A small upright on a saw's deck, on which the marker arm pivots.

- The pivot is an M10 bolt, 36 mm above the deck's top face, lying across the saw.
- On one side the bolt clamps a 14 mm sleeve that carries the arm. On the other it clamps a stop clip, whose top passes 15 mm above the pivot and which the lug must keep from turning backward.
- The arm's tip is 575 mm ahead, or 560 mm above the pivot when folded, and gets knocked sideways with 50 N.
- The deck is 5 mm structural steel, welded and painted. The saw works in wet slurry.
- Two to a saw, one for each side that the blade can be on: 1,600 a year.

A sideways knock at the tip twists this lug about its upright axis with 50 N x 575 mm = 28.8 Nm. A strip 26 mm wide and 5 mm thick then sees about 28,750 / (0.29 x 26 x 25) = 152 MPa in shear. Mild steel would be past its shear yield of about 135 MPa. S355 allows about 205, so I use that, laser cut from the same 5 mm plate as the deck. With the arm folded, the same knock bends the lug's foot: 50 N x 596 mm / 108 mm³ = 276 MPa, which S355 also takes.

The lug stands 50 mm high with a 10.5 mm hole for the bolt. Its top is flat, 14 mm above the pivot, so the clip lies over it with 1 mm to spare and soon meets it if pushed backward. The rear corner, where the clip bears, has only a 3 mm radius. The front one is rounded to 11 mm.

The part in CadQuery (millimetres):

```python
"""Pointer lug, lying on its side: the origin is the pivot, x runs forward and y up.

DECK_Z (the deck's top face) and PIVOT_Z are heights above the saw's rear axle.
"""

import cadquery as cq

PLATE = 5
DECK_Z = 66
PIVOT_Z = 102


def make_pointer_lug():
    bottom = DECK_Z - PIVOT_Z
    return (
        cq.Workplane("XY")
        .moveTo(-14, bottom)
        .lineTo(12, bottom)
        .lineTo(12, 14 - 11)
        .radiusArc((12 - 11, 14), -11)
        .lineTo(-14 + 3, 14)
        .radiusArc((-14, 14 - 3), -3)
        .close()
        .moveTo(0, 0)
        .circle(10.5 / 2)
        .extrude(PLATE)
    )


result = make_pointer_lug()
```
